A child sets the robot's mood by turning its eyebrows. Each should turn all the way round and stay at any angle while the toy drives. There are two to a robot, 100,000 a year.

Datum is the pivot where it meets the front of the head, with x pointing into the head. The pivot hole is 4.9 mm in diameter, with a recess of 6.2 mm, 0.8 mm deep, at the front. At x = 7.0 it opens into a gap 1.3 mm wide.

The eyes lie flush with x = 0 inside the eyebrow's sweep, and the back of a pair of goggles crosses it at x = -5. The eyebrow must pass between them. It should read from across a room, and it must not fall out.

I make strip and pivot as one piece, so there is no joint to work loose. The strip is 31.8 mm long, 7.8 mm high and 3.2 mm thick. It clears the goggles by 1.75 mm and skims the eyes by 0.05 mm, so a proud lens could rub.

The pivot is a solid pin of 4.8 mm, split by a slot into two prongs. Ridges press on the hole and give the friction that holds the angle. Behind them, lips that stand 0.2 mm beyond the hole snap into the gap and keep the pin in.

The slot is 2.2 mm wide, which leaves slim prongs. Springing in by 0.2 mm strains them by about 3 × 0.78 × 0.2 / 6.1² = 1.3%, which ABS can take. It is injection moulded with the pin lying in the parting face.

The part in FreeCAD (millimetres):

```python
"""Eyebrow. A strip along y that turns stiffly on its sprung pin."""

import math

import FreeCAD as App
import Part
from FreeCAD import Vector

PITCH = 8
HALF = PITCH / 2
PLAY = 0.2  # between neighbouring pieces, and of an axle in its hole
GRIP = 0.1  # interference of what springs: slotted pin ends and clips
DRAFT = 1
HOLE = 4.9
RECESS_DEPTH = 0.8
BEAM_T = 7.8
PIN_SHANK = 4.8
PIN_COLLAR = 5.9
PIN_LIP, PIN_SLOT_L, STUB_SLOT = 0.2, 6, 2.2  # the lip stands so far beyond the hole, and only across the slot
PLATE_H = 3.2
X, Y, Z = Vector(1, 0, 0), Vector(0, 1, 0), Vector(0, 0, 1)


def rectangle(length, width, radius, centre, inset=0, z=0):
    """A rounded outline at height z, drawn in by inset around the same corner centres."""
    dx, dy = length / 2 - radius, width / 2 - radius
    arcs = []
    for i, (sx, sy) in enumerate([(1, 1), (-1, 1), (-1, -1), (1, -1)]):
        corner = Vector(centre[0] + sx * dx, centre[1] + sy * dy, z)
        circle = Part.Circle(corner, Z, radius - inset)
        arcs.append(Part.Arc(circle, i * math.pi / 2, (i + 1) * math.pi / 2))
    edges = []
    for arc, following in zip(arcs, arcs[1:] + arcs[:1]):
        edges.append(arc.toShape())
        edges.append(Part.LineSegment(arc.EndPoint, following.StartPoint).toShape())
    return Part.Wire(edges)


def slab(length, width, radius, centre, thickness=BEAM_T, angle=DRAFT):
    """A flat body that is parted in its middle."""
    height = thickness / 2
    inset = height * math.tan(math.radians(angle))
    bottom = rectangle(length, width, radius, centre)
    top = rectangle(length, width, radius, centre, inset, height)
    upper = Part.makeLoft([bottom, top], True, True)
    return upper.fuse(upper.mirror(Vector(), Z)).removeSplitter()


def lathed(profile):
    """A round body from its half section: (x, radius) about X."""
    points = [Vector(x, 0, r) for x, r in profile]
    face = Part.Face(Part.makePolygon(points + points[:1]))
    return face.revolve(Vector(), X, 360)


def pin_stub():
    """A sprung pin end along +x that is moulded onto another piece; it has no bore, so its slot is wider."""
    shank = lathed([(-0.8, 0), (-0.8, PIN_COLLAR / 2 - 0.3), *pin_end(PITCH), (PITCH - 0.1, 0)])
    stub = shank.multiFuse(pin_beads(PITCH))
    return stub.cut(pin_slot(PITCH - PIN_SLOT_L - 0.8, 2 * PITCH, STUB_SLOT)).removeSplitter()


def pin_end(length):
    """Half section from the shank's start to the tip, along x."""
    r = PIN_SHANK / 2
    return [(0.8, r), (length - 0.5, r), (length - 0.1, r - 0.3)]


def crescents(start, crest, end, rise):
    """Two beads that stand rise beyond the hole on the y axis. Each is the shank's own circle, set off that way, so it passes the hole once its prong has sprung back by rise."""
    r, shift = PIN_SHANK / 2, rise + (HOLE - PIN_SHANK) / 2
    bead = lathed([(start, 0), (start, r - shift - 0.04), (crest[0], r), (crest[1], r), (end, r - shift - 0.1), (end, 0)])
    side = Part.makeBox(end - start + 2, PITCH, 2 * PITCH, Vector(start - 1, 0.4, -PITCH))
    bead = bead.translated(Vector(0, shift, 0)).common(side)
    return [bead, bead.mirror(Vector(), Y)]


def pin_beads(length):
    """On each prong a ridge that grips the hole, and the lip, with a nose of 38 degrees and a back of 49."""
    edge = length - RECESS_DEPTH - 0.1
    ridges = crescents(length - 4.2, (length - 3.6, edge - 0.5), edge - 0.2, GRIP / 2)
    lips = crescents(edge - 0.05, (edge + PIN_LIP, edge + PIN_LIP + 0.1), length - 0.15, PIN_LIP)
    return ridges + lips


def pin_slot(start, end, width):
    """A slot through the pin along z, with a round inner end."""
    r = width / 2
    a, b = Vector(start + r, r, -HALF), Vector(start + r, -r, -HALF)
    inner = Part.Arc(a, Vector(start, 0, -HALF), b).toShape()
    sides = Part.makePolygon([b, Vector(end, -r, -HALF), Vector(end, r, -HALF), a])
    return Part.Face(Part.Wire([inner] + sides.Edges)).extrude(Vector(0, 0, 2 * HALF))


plate = slab(PLATE_H, 4 * PITCH - PLAY, 0.2, (-PLATE_H / 2 - 0.05, 0))

result = plate.fuse(pin_stub()).removeSplitter()
Part.show(result)
```
